- Holds the right side of a patient's pelvis and waist in a gait exoskeleton, and takes the reaction of the hip drive, 46.5 N m.
- Datum: the hip axis and the patient's mid-plane.
- The hip plate's inner face is 173 mm out. Three M6 screws join it: 52 mm ahead and 34 up; 66 behind and 20 up; 62 behind and 92 up. Spacers 24 mm across, 20, 20 and 25 long, stand between. Nuts with 12 mm barrels come from inside.
- Straps to the other half are held by 5.5 mm sleeve nuts, 76 mm out: in front 122 and 217 up, behind 162 up.
- The trunk is about 300 mm wide at the hips and 235 at the waist, 135 up. Thin pads are added.
- The thigh swings 20 degrees forward. The patient enters from the front, with each hip plate run 60 mm further out.
- Wiped with disinfectant; two a year.

A trunk curves both ways, so flat sheet can't be wrapped to it. I form 3 mm PETG hot over a cast and trim it on the router. At two a year a cast is all the tooling it needs.

The three screws stand far apart: over the 118 mm between the lower two, 46.5 N m is about 390 N. Spacers need a square seat and the hip doesn't offer one, so the cast carries three flats that face straight outward, with sloped flanks that blend into the skin. Their 12.2 mm holes pass the nut barrels.

The sides draw in at the waist, which keeps the corset from riding up. In front, the lower edge climbs from 6 mm below the hip axis at the side to about 80 above it near the middle, so that the thigh can swing. Behind, the shell runs down almost 40 mm below the axis to hold the seat. It stops 50 to 67 mm short of the mid-plane in front, the most at the top, and 45 behind, and the straps bridge the gap. With the hip plates run out, the front opening is still only 220 to 254 mm, and 90 mm above the hip axis the trunk is about 290 wide. So each front edge must be sprung about 35 mm outward by hand as the patient enters. Over the 125 mm or so from the front screw's flat to the edge, that bends the 3 mm sheet to about 1% strain, which PETG takes.

The model, in FreeCAD:

```python
"""Right corset half."""

import math
import FreeCAD as App
import Part
from FreeCAD import Vector

PLATE = 8
SHIM = 1
THIGH_X = 164                      # inner face of the thigh's plate, which turns between corset and hip plate
OUTER_X = THIGH_X + PLATE + SHIM   # inner face of the hip plate
WALL = 3
CORSET_BOSS = (16.5, 25, 40)
BOSS_LEAN = 15
BARREL_HOLE = 12.2
CORSET = ((-60, -160, 160, -116, 120), (-10, -159, 159, -116, 120), (30, -157, 157, -116, 119), (60, -154, 154, -115, 117), (85, -148, 148, -113, 114),
          (110, -137, 137, -110, 110), (135, -125, 125, -107, 107), (175, -136, 136, -111, 110), (215, -142, 142, -116, 114), (250, -146, 146, -118, 117), (280, -148, 148, -118, 118))
FULLNESS = 2.6
CORSET_SEATS = [(-52, 34, 20, 30), (66, 20, 20, 30), (62, 92, 25, 35)]    # from the hip axis
CORSET_EDGE = 45
CORSET_FRONT = [(185, 236, 0), (138, 236, 12), (112, 260, 30), (68, 260, 10), (49, 83, 8), (84, 70, 60), (118, 44, 80), (148, -6, 5), (185, -6, 0)]
CORSET_BACK = [(185, 236, 0), (130, 236, 60), (85, 218, 60), (20, 218, 0), (20, -34, 0), (85, -38, 90), (128, -32, 25), (142, -6, 12), (185, -6, 0)]
STRAPS = {"Chest": (217, -1, 1), "Waist": (122, -1, -1), "Back": (162, 1, -1)}   # height, front or back, the side of its loop
STRAP_X = 76
STRAP_NUT_D = 5.5


def rounded(corners, y):
    """The face inside corners (x, z, radius), counter-clockwise, at y."""
    bends = []
    for k, (x, z, r) in enumerate(corners):
        p = Vector(x, y, z)
        if not r:
            bends.append((p, None, p))
            continue
        before, after = corners[k - 1], corners[(k + 1) % len(corners)]
        a = (Vector(before[0], y, before[1]) - p).normalize()
        b = (Vector(after[0], y, after[1]) - p).normalize()
        sine = a.cross(b).Length
        reach = r * (1 + a.dot(b)) / sine
        centre = p + (a + b) * (r / sine)
        middle = centre + (p - centre).normalize() * r
        bends.append((p + a * reach, middle, p + b * reach))
    edges = []
    for (start, middle, end), (following, _, _) in zip(bends, bends[1:] + bends[:1]):
        if middle is not None:
            edges.append(Part.Arc(start, middle, end).toShape())
        edges.append(Part.LineSegment(end, following).toShape())
    return Part.Face(Part.Wire(edges))


def box_between(low, high):
    return Part.makeBox(*(b - a for a, b in zip(low, high)), Vector(*low))


def row_at(rows, z):
    """The sizes of a skin at z, on a smooth curve through its rows."""
    k = max(i for i in range(len(rows) - 1) if i == 0 or rows[i][0] <= z)
    step = rows[k + 1][0] - rows[k][0]
    t = (z - rows[k][0]) / step

    def slope(i, n):
        a, b = rows[max(i - 1, 0)], rows[min(i + 1, len(rows) - 1)]
        return (b[n] - a[n]) / (b[0] - a[0]) * step
    return [(1 + 2 * t) * (1 - t) ** 2 * rows[k][n] + t * (1 - t) ** 2 * slope(k, n) + t * t * (3 - 2 * t) * rows[k + 1][n] + t * t * (t - 1) * slope(k + 1, n) for n in range(1, 5)]


def skin_point(rows, z, angle):
    x0, x1, y0, y1 = row_at(rows, z)
    c, s, n = math.cos(angle), math.sin(angle), FULLNESS
    r = (abs(c) ** n + abs(s) ** n) ** (-1 / n)
    return Vector((x0 + x1 + (x1 - x0) * r * c) / 2, (y0 + y1 + (y1 - y0) * r * s) / 2, z)


def skin_normal(rows, z, angle):
    around = skin_point(rows, z, angle + 0.01) - skin_point(rows, z, angle - 0.01)
    return around.cross(skin_point(rows, z + 1, angle) - skin_point(rows, z - 1, angle)).normalize()


def skin(rows, grow=0):
    """The solid inside a skin, grown square to its surface."""
    levels, count, seam = 35, 32, math.pi
    sections = []
    for k in range(levels):
        level = rows[0][0] + (rows[-1][0] - rows[0][0]) * k / (levels - 1)
        points = []
        for i in range(count):
            angle, z = seam + 2 * math.pi * i / count, level
            for _ in range(4):
                z = level - grow * skin_normal(rows, z, angle).z
            p = skin_point(rows, z, angle) + skin_normal(rows, z, angle) * grow
            points.append(Vector(p.x, p.y, level))
        curve = Part.BSplineCurve()
        curve.interpolate(Points=points, PeriodicFlag=True, Parameters=[float(i) for i in range(count + 1)])
        sections.append(Part.Wire([curve.toShape()]))
    return Part.makeLoft(sections, True, False, False, 8)


def corset_boss(x, y, z, grow):
    """A flat for a spacer, facing +x, on a cone that leans the way the shell does."""
    radius, flank, depth = CORSET_BOSS
    r, spread = radius + grow / math.cos(math.radians(flank)), math.tan(math.radians(flank))
    cone = Part.makeCone(r + depth * spread, r - 10 * spread, depth + 10, Vector(0, 0, -depth))
    turn = App.Rotation(Vector(0, 0, 1), math.copysign(BOSS_LEAN, y)) * App.Rotation(Vector(0, 1, 0), 90)
    cone = cone.transformed(App.Placement(Vector(x, y, z), turn).toMatrix())
    cone = cone.common(box_between((0, -200, -200), (x + grow, 200, 200))).Solids[0]
    if grow:
        return cone
    flat = max(cone.Faces, key=lambda face: face.CenterOfMass.x)
    return cone.makeFillet(WALL + 1, flat.Edges)


def corset_cast(grow):
    return skin(CORSET, grow).fuse([corset_boss(OUTER_X - spacer, y, z, grow) for y, z, spacer, _ in CORSET_SEATS])


def kept(line, start, end):
    """What a trim line leaves between y = start and y = end."""
    return rounded(line, start).extrude(Vector(0, end - start, 0))


def seat_holes(seats, start):
    return [Part.makeCylinder(BARREL_HOLE / 2, 80, Vector(start, y, z), Vector(1, 0, 0)) for y, z, _, _ in seats]


def strap_seat(name):
    """Where a strap is screwed to the left half of the corset, and the normal there."""
    z, way, _ = STRAPS[name]
    low, high = 0, way * math.pi / 2
    for _ in range(30):
        angle = (low + high) / 2
        low, high = (angle, high) if skin_point(CORSET, z, angle).x > STRAP_X else (low, angle)
    return skin_point(CORSET, z, angle), skin_normal(CORSET, z, angle)


def corset_half():
    shell = corset_cast(0).cut(corset_cast(-WALL))
    shell = shell.common(box_between((CORSET_EDGE, -150, -50), (200, 150, 270)))
    shell = shell.common(kept(CORSET_FRONT, -150, 0).fuse(kept(CORSET_BACK, 0, 150)).removeSplitter())
    for hole in seat_holes(CORSET_SEATS, 125):
        shell = shell.cut(hole)
    for name in STRAPS:
        point, normal = strap_seat(name)
        shell = shell.cut(Part.makeCylinder(STRAP_NUT_D / 2 + 0.15, 4 * WALL, point - normal * (2 * WALL), normal))
    return shell


result = corset_half().mirror(Vector(0, 0, 0), Vector(1, 0, 0))
Part.show(result)
```
